A suction cup's spindle is raised and lowered 55 mm by a lead screw beside it. This piece joins screw, guide rail and spindle sleeve. Datum: the spindle's axis, and the piece's underside as height 0.
- Sleeve: 40 mm flange, resting at height 2, with 1 mm free all round. A 40 mm spring stands on it, up to a ring at height 26.
- Ring: three M3 screws on a 48 mm circle, at 30°, 150° and 270°.
- From below, a fixed neck of 27 mm enters at the end of travel, and the underside stops on the 56 mm flange at the neck's foot.
- Lift motor: fixed, upright, 32 mm across, at x 40, y -19.
- End switches: two fixed M8 proximity switches at x 0, with their tips at y 35.5, sense the piece's back face.
- Rail carriage: face at y 34, M3 threads 3.5 deep at x -57 and -37, heights 7.5 and 22.5.
- Lead nut: at x 40, y 17, on the top face; 10.2 mm body, two M3 screws 16 apart along x.
- Force: 300 N peak at the nut, 33 N from the spring.
- Damp air; 2,500 a year.

Sleeve, carriage and nut must stay in line with each other, so one block of 6061 is milled with nearly everything cut from above in one clamping.

The pocket is 42 mm across, which gives the sleeve its 1 mm of room. It stops 2 mm short of the underside and leaves a lip with a 36 mm hole. The flange still overlaps the lip by 1 mm when pushed to one side, and the 27 mm neck passes freely.

The boss round the pocket has a 27 mm radius in front, so the ring screw at 270° has 1.5 mm of metal inside and outside it. The other two have the same inside and over 4 mm outside. At the pocket's chamfered mouth the inner wall is 1 mm. The round front passes the lift motor with 1.3 mm to spare, so it can't grow there. An ear 13 mm thick bolts to the carriage; M3 × 16 screws then use 3 mm of its 3.5 mm threads.

The nut sits on an arm 18 mm wide and the full 26 mm high. Its hole is 10.7 mm, so the nut can settle on the screw's line before it is tightened.

The part in build123d (millimetres):

```python
"""Carrier. It lifts the swivel sleeve on its lip and presses it down through the spring, and takes no side load."""

import math
from build123d import *

SIDES = (1, -1)  # right, left
CLEAR = {3: 3.4, 4: 4.5, 5: 5.5, 6: 6.6, 8: 8.4}  # clearance holes by thread
FRAME_BACK = 47
CARRIER_Z = 138
CARRIER_H = 26
CARRIER_R = 27
CARRIER_BORE = 42
CARRIER_LIP = (36, 2)
RETAINER_PCD = 48
RAIL_X = -47
SLIDER_H = 13
SLIDER_Z = 153
SLIDER_HOLES = [(a * 10, b * 7.5) for a in SIDES for b in SIDES]
CARRIER_BACK, CARRIER_EAR, CARRIER_TAP = FRAME_BACK - SLIDER_H, 13, 9
SCREW_X = 40
SCREW_Y = 17
NUT_SEAT = 10.7
NUT_PCD = 16


def shifted(spots, x, y):
    return [(x + a, y + b) for a, b in spots]


def circle_of(count, pcd, start=0):
    return [(pcd / 2 * math.cos(a), pcd / 2 * math.sin(a)) for a in (math.radians(start + 360 * k / count) for k in range(count))]


RETAINER_SCREWS = circle_of(3, RETAINER_PCD, 30)
NUT_SCREWS = shifted(circle_of(2, NUT_PCD), SCREW_X, SCREW_Y)


def outline(points, plane=Plane.XY):
    """A closed sketch through (x, y) or (x, y, corner radius)."""
    with BuildSketch(plane) as sketch:
        Polygon(*[p[:2] for p in points], align=None)
        for x, y, radius in (p for p in points if len(p) > 2):
            fillet(sketch.vertices().sort_by_distance((x, y, 0))[0], radius)
    return sketch.sketch


def drill(plane, spots, diameter, depth):
    """Holes from a plane into the piece."""
    with BuildSketch(plane) as sketch:
        with Locations(*spots):
            Circle(diameter / 2)
    extrude(sketch.sketch, amount=-depth, mode=Mode.SUBTRACT)


def carrier_outline():
    """A boss round the swivel sleeve, an ear on the rail's side and an arm for the nut."""
    r, ear, left, right = CARRIER_R, CARRIER_BACK - CARRIER_EAR, RAIL_X - 15, SCREW_X + 13
    return outline([(left, CARRIER_BACK, 2), (left, ear, 2), (-r, ear, 6.5), (-r, -r, r - 0.01), (r, -r, r - 0.01), (r, SCREW_Y - 9, 6.5), (right, SCREW_Y - 9, 6), (right, SCREW_Y + 9, 6), (r, SCREW_Y + 9, 6.5), (r - 8, CARRIER_BACK, 4)][::-1])


top, (lip, lip_h) = Plane.XY.offset(CARRIER_H), CARRIER_LIP
with BuildPart() as carrier:
    extrude(carrier_outline(), amount=CARRIER_H, dir=(0, 0, 1))
    drill(top, [(0, 0)], lip, CARRIER_H)
    drill(top, [(0, 0)], CARRIER_BORE, CARRIER_H - lip_h)
    chamfer([e for e in carrier.edges().filter_by(GeomType.CIRCLE).group_by(Axis.Z)[-1] if abs(e.radius - CARRIER_BORE / 2) < 0.01], 0.5)
    drill(top, [(SCREW_X, SCREW_Y)], NUT_SEAT, CARRIER_H)
    drill(top, RETAINER_SCREWS + NUT_SCREWS, 3, CARRIER_TAP)
    drill(Plane.XZ.offset(-CARRIER_BACK), shifted(SLIDER_HOLES, RAIL_X, SLIDER_Z - CARRIER_Z), CLEAR[3], -CARRIER_EAR)

result = carrier.part
```
